This wheel takes 40 mm balls from a hopper and lets them fall one by one, up to 60 a minute, through a 43 mm hole centred 40 mm from its axis. Heights are from the floor it turns over: the round wall has a radius of 67.5 mm, growing to 68 mm at height 31.8, where a sloping dish begins; the drive is a 12 mm hexagon that ends at height 29 with an M4 thread in its end; soft prongs hang over the hole from height 42; and on top goes a stirrer with a hexagon bore 31 mm long, 10.85 mm wide at its foot and 10.2 mm at its top, held by the same M4 screw. The gear motor turns at 30 rpm at most and gives 0.5 N m, or 1 N m in a jam; a hand may lean on the wheel with 100 N, and 20,000 are needed yearly.

Two pockets would need the motor's full 30 rpm for 60 balls a minute; three need 20. So I mould an ABS disc, 132.6 mm across, with three pockets 40 mm from the axis. Its top is at height 31, just under the dish.

The pockets are 43 mm wide, and a 4 mm chamfer opens their mouths to 51 mm. A ball on the floor stands 40 mm high and passes under the prongs. The pocket walls end 14.5 mm above the floor, below the ball's middle, so they keep pushing it as it sinks into the hole.

A hexagon socket, 14 mm deep, takes the drive, and a hexagon spindle, 31 mm tall, drives the stirrer; one long screw runs through both. Between the pockets, three skirts near the rim end 1 mm above the floor. When a hand leans on the disc they land there, beside the wall, and relieve the drive.

The model, in build123d:

```python
"""Rotor. Its Z = 0 is at the skirts' lower ends, 1 mm above the floor it turns over.
FLOOR_Z, FLOOR_TOP, ROTOR_HUB_Z, ROTOR_Z and ROTOR_TOP are heights above the table that the whole machine stands on."""

from functools import cache
from math import radians, sin, tan
from build123d import *

WALL = 2
DRAFT, FINE_DRAFT = 1, 0.6  # on walls; on core pins, ribs and seats
CORNER_R, ROOT_R = WALL / 2, WALL / 4  # in the inside corners between walls; at the roots of ribs and bosses
PLAY = 0.2
POCKET_AT = 40
FLOOR_Z, FLOOR_T = 245, 2.5
FLOOR_TOP = FLOOR_Z + FLOOR_T
ROTOR_HEX = 12
ROTOR_HUB_H = 30
ROTOR_HUB_Z = FLOOR_Z + 1.5
ROTOR_D, ROTOR_SLEEVE, ROTOR_SKIRT = 132.6, 14, 44  # the skirts' angle
POCKETS, POCKET_D, POCKET_H, POCKET_CHAMFER, POCKET_WALL = 3, 43, 16.5, 4, 1.6
ROTOR_Z = FLOOR_TOP + 1
ROTOR_TOP = ROTOR_HUB_Z + ROTOR_HUB_H + WALL
ROTOR_H = ROTOR_TOP - ROTOR_Z
SPINDLE, SPINDLE_H, M4_CLEAR = 10, 31, 4.5  # the hexagon on the rotor that drives the stirring finger
BASE = (Align.CENTER, Align.CENTER, Align.MIN)


def pin(d, root, tip, draft=DRAFT, mode=Mode.ADD):
    """A round boss, or a cored hole, along Z: d across at its tip and wider toward its root."""
    height = abs(tip - root)
    with Locations(Location((0, 0, root), (0 if tip > root else 180, 0, 0))):
        if draft:
            Cone(d / 2 + height * tan(radians(draft)), d / 2, height, align=BASE, mode=mode)
        else:
            Cylinder(d / 2, height, align=BASE, mode=mode)


def prism(outline, root, tip, draft=DRAFT, mode=Mode.ADD, tip_r=0):
    """An outline drawn along Z: true to size at its root and narrower toward its tip, whose edges may be rounded."""
    face = outline.face().moved(Pos(0, 0, root))
    face = face if (tip - root) * face.normal_at().Z > 0 else -face
    solid = Solid.extrude_taper(face, (0, 0, tip - root), draft) if draft else Solid.extrude(face, (0, 0, tip - root))
    if tip_r:
        solid = solid.fillet(tip_r, level(solid.edges(), tip))
    add(solid, mode=mode)


def level(edges, z):
    """Those of the edges that lie at a height."""
    return edges.filter_by_position(Axis.Z, z - 0.01, z + 0.01)


def corners(shape, room=False):
    """The sharp inside corners of a piece, or the edges of its room that leave such corners."""
    sides = {}
    for face in shape.faces():
        for edge in face.edges():
            sides.setdefault(edge, []).append(face.normal_at(edge @ 0.5))
    way = -1 if room else 1
    return ShapeList(edge for edge, normals in sides.items() if way * normals[-1].cross(normals[0]).dot(edge % 0.5) > 0.4)


def oblong(width, length, x=0, y=0, corner=0):
    with BuildSketch() as outline:
        with Locations((x, y)):
            RectangleRounded(width, length, corner) if corner else Rectangle(width, length)
    return outline.sketch


def sector(inner, outer, angle, grow=0, corner=0):
    """A piece of a ring about +Y, grown all round."""
    apex, reach = -grow / sin(radians(angle / 2)), 2 * outer
    with BuildSketch() as outline:
        Circle(outer + grow)
        Circle(inner - grow, mode=Mode.SUBTRACT)
        Polygon((0, apex), (reach * tan(radians(angle / 2)), apex + reach), (-reach * tan(radians(angle / 2)), apex + reach), align=None, mode=Mode.INTERSECT)
        if corner:
            fillet(outline.vertices(), corner + grow)
    return outline.sketch


def hexagon(across, corner=0, turn=30):
    with BuildSketch() as outline:
        RegularPolygon(across / 2, 6, major_radius=False, rotation=turn)
        if corner:
            fillet(outline.vertices(), corner)
    return outline.sketch


@cache
def make_rotor():
    """The pockets' mouths are chamfered, and their walls end just under a ball's middle, so that they push a sinking ball on down the drop hole."""
    under, mouth = ROTOR_H - WALL, ROTOR_H - WALL - ROTOR_SLEEVE
    socket = ROTOR_HEX + PLAY + 2 * ROTOR_SLEEVE * tan(radians(FINE_DRAFT))
    with BuildPart() as rotor:
        pin(ROTOR_D, ROTOR_H, under, 0)
        prism(hexagon(socket + 2 * WALL, CORNER_R + WALL), under, mouth, FINE_DRAFT)
        with PolarLocations(POCKET_AT, POCKETS, -90):
            pin(POCKET_D + 2 * POCKET_WALL, under, ROTOR_H - POCKET_H)
            pin(POCKET_D + 2 * POCKET_WALL, under, under - POCKET_CHAMFER + 1.5, 45)
        with PolarLocations(0, POCKETS):
            prism(sector(ROTOR_D / 2 - 4.2, ROTOR_D / 2 - 2, ROTOR_SKIRT), under, 0, FINE_DRAFT)  # meets the floor if a hand leans on the rotor
        fillet(corners(rotor), CORNER_R)
        prism(hexagon(SPINDLE + 2 * SPINDLE_H * tan(radians(FINE_DRAFT))), ROTOR_H, ROTOR_H + SPINDLE_H, FINE_DRAFT)
        chamfer(rotor.faces().sort_by(Axis.Z)[-1].edges(), 0.4)
        with PolarLocations(0, POCKETS):
            prism(oblong(1.7, POCKET_AT - POCKET_D / 2 - 4, 0, -(POCKET_AT - POCKET_D / 2 + 4) / 2), under, mouth + 1, FINE_DRAFT)
            prism(oblong(1.5, ROTOR_D / 2 - 7, 0, ROTOR_D / 4 + 0.5), under, under - 7)
        fillet(corners(rotor), ROOT_R)
        with PolarLocations(POCKET_AT, POCKETS, -90):
            pin(POCKET_D, ROTOR_H, ROTOR_H - POCKET_H, mode=Mode.SUBTRACT)
            pin(POCKET_D, ROTOR_H, ROTOR_H - POCKET_CHAMFER, 45, Mode.SUBTRACT)
        prism(hexagon(socket), mouth, under, FINE_DRAFT, Mode.SUBTRACT)
        prism(hexagon(socket + 1), mouth, mouth + 0.6, 45, Mode.SUBTRACT)
        pin(M4_CLEAR, under, ROTOR_H + SPINDLE_H, FINE_DRAFT, Mode.SUBTRACT)
    return rotor.part


result = make_rotor()
```
